- One of two arms that hold a door's grab bar away from the door. Two doors per cell: 100 arms a year.
- Datum: the fixing hole in the door's sheet, on the outer face.
- The door is 1.9 sheet with a 6.6 hole; its M6 screw comes from inside and reaches about 10 into the arm.
- The bar is 20 in diameter, upright, with an M6 thread in each end. Its axis is 45 in front of the door and 44 toward the door's middle. The arms sit on its ends.
- Pull: 300 N outward, in the worst case all at one arm.
- Touched by hand all day, often with oily gloves. No sharp edges.

The bar is offset both forward and sideways, so the arm is a slanted flat piece. I cut it by laser from 12.7 mm 6061-T6, tumble it to take off the edges and anodise it.

The thickness comes from the screw into its edge: M6 in the middle of 12.7 mm leaves 3.3 mm of metal on either side. The thread is 13 mm deep, and the screw fills 10 of it, 1.7 diameters.

The foot runs 14 mm toward the bar and 9 mm away from it. Under an outward pull it levers on the far end, so the screw feels 300 × 53 / 9 = 1.8 kN, which an M6 holds. The arm itself bends at under 20 MPa.

At the bar end a 21 mm round covers the 20 mm bar by half a millimetre all round. A 6.6 mm hole lets an M6 screw clamp the bar endwise. Behind the bar there are 35 mm for fingers.

CAD program (CadQuery, mm):

```python
"""Handle arm."""

import math
import cadquery as cq


def polar(r, angle, at=(0, 0)):
    return at[0] + r * math.cos(math.radians(angle)), at[1] + r * math.sin(math.radians(angle))


T13 = 12.7
PITCH = {3: 0.5, 4: 0.7, 5: 0.8, 6: 1, 8: 1.25, 10: 1.5, 12: 1.75, 16: 2}
CLEAR = {3: 3.4, 4: 4.5, 5: 5.5, 6: 6.6, 8: 9, 10: 11, 12: 13.5}  # ISO 273 medium
HANDLE_D = 20
HANDLE_OUT = (-44, -45)


def blind_tap(m, depth):
    """Holes that end in the point of a 140 degree drill."""
    r = round(m - PITCH[m] + 0.01, 1) / 2
    drilled = depth + 3 * PITCH[m]
    tip = drilled + r * math.tan(math.radians(20))
    return (
        cq.Workplane("XY")
        .polyline([(0, 0), (m / 2, 0), (m / 2, -depth), (r, -depth), (r, -drilled), (0, -tip)])
        .close()
        .revolve(360, (0, 0), (0, 1))
    )


boss = (
    cq.Workplane("XY", origin=(*HANDLE_OUT, -T13 / 2))
    .circle(HANDLE_D / 2 + 0.5)
    .extrude(T13)
)

result = (
    cq.Workplane("XY", origin=(0, 0, -T13 / 2))
    .polyline([(9, 0), (-14, 0), polar(HANDLE_D / 2, 135, HANDLE_OUT), polar(HANDLE_D / 2, -45, HANDLE_OUT), (9, -20)])
    .close()
    .extrude(T13)
    .union(boss)
    .faces(">Z")
    .workplane(origin=(*HANDLE_OUT, T13 / 2))
    .hole(CLEAR[6])
    .cut(blind_tap(6, 13))
)
```
